We want one sheet for the whole core of a servo motor's rotor, 106 mm long.

The core is built as four equal packs on a shaft seat of 28.04 mm, and is shrunk on. A single straight key, 4 mm wide, runs through all packs; its top is at radius 15.5. It must carry 35.2 Nm either way.

Each pack carries six glued magnet tiles with an inner radius of 24.5 mm, each 50° wide, one per 60° pole. The tiles need to be located while the glue sets. Against cogging, each pack's magnets must sit 5° on from those of the pack before it, without a second kind of sheet or key.

The rotor turns at up to 3,700 rpm, warm and dry inside the motor. Quantity: 636,000 a year.

The 5° step comes from the keyways. The sheet has four, 55° apart. When a pack takes the key in the next keyway, it turns by 55°, and as the poles repeat every 60°, its magnets move by 5°.

The sheet is 0.5 mm M400-50A. A compound die stamps it in one stroke, so bore, keyways and rim stay true to each other.

The rim is 48.9 mm across, which leaves 0.05 mm under the tiles for glue. Six ribs, 4 mm wide and 1 mm high, stand between the tiles and locate them with about 0.1 mm of play a side.

The 28 mm bore is 0.04 mm tight on the shaft. Each keyway is 4.03 mm wide and reaches radius 15.8, so the key bears on its flanks and not on its top. At 35.2 Nm that pressure is under 20 MPa. Six 4 mm holes lie on a 38 mm circle, under the middles of the tiles.

CAD program (FreeCAD, mm):

```python
"""Rotor lamination."""

import FreeCAD as App
import Part
from FreeCAD import Vector

SHEET_T = 0.5
CORE_D = 48.9
CORE_BORE = 28
CORE_HOLE_D, CORE_HOLE_CIRCLE = 4, 38
POLES = 6
PACKS = 4
SKEW = 5
KEYWAY_STEP = 360 / POLES - SKEW  # each pack takes the key in the next of the sheet's keyways, which sets the skew
POLE_RIB_W, POLE_RIB_H, PUNCH_R = 4, 1, 0.3  # the tiles lie between these ribs
INNER_KEY_W = 4
HUB_KEY_DEEP = 1.8
HUB_KEY_PLAY = 0.03

ORIGIN = Vector(0, 0, 0)
Z = Vector(0, 0, 1)


def rounded_block(length, width, radius):
    """A sheet-thick block with rounded corners, centred on the x axis at the radius."""
    block = Part.makeBox(length, width, SHEET_T, Vector(radius - length / 2, -width / 2, 0))
    corners = [e for e in block.Edges if abs(e.CenterOfMass.z - SHEET_T / 2) < 1e-6]
    return block.makeFillet(PUNCH_R, corners)


rib = rounded_block(2 * POLE_RIB_H, POLE_RIB_W, CORE_D / 2)
ribs = [rib.rotated(ORIGIN, Z, i * 360 / POLES) for i in range(POLES)]
lamination = Part.makeCylinder(CORE_D / 2, SHEET_T).multiFuse(ribs).removeSplitter()

bore = Part.makeCylinder(CORE_BORE / 2, SHEET_T)
keyway = rounded_block(2 * HUB_KEY_DEEP, INNER_KEY_W + HUB_KEY_PLAY, CORE_BORE / 2)
keyways = [keyway.rotated(ORIGIN, Z, i * KEYWAY_STEP) for i in range(PACKS)]
lamination = lamination.cut(bore.multiFuse(keyways).removeSplitter())

hole = Part.makeCylinder(CORE_HOLE_D / 2, SHEET_T, Vector(CORE_HOLE_CIRCLE / 2, 0, 0))
for i in range(POLES):
    lamination = lamination.cut(hole.rotated(ORIGIN, Z, 180 / POLES + i * 360 / POLES))

result = lamination.removeSplitter()
Part.show(result)
```
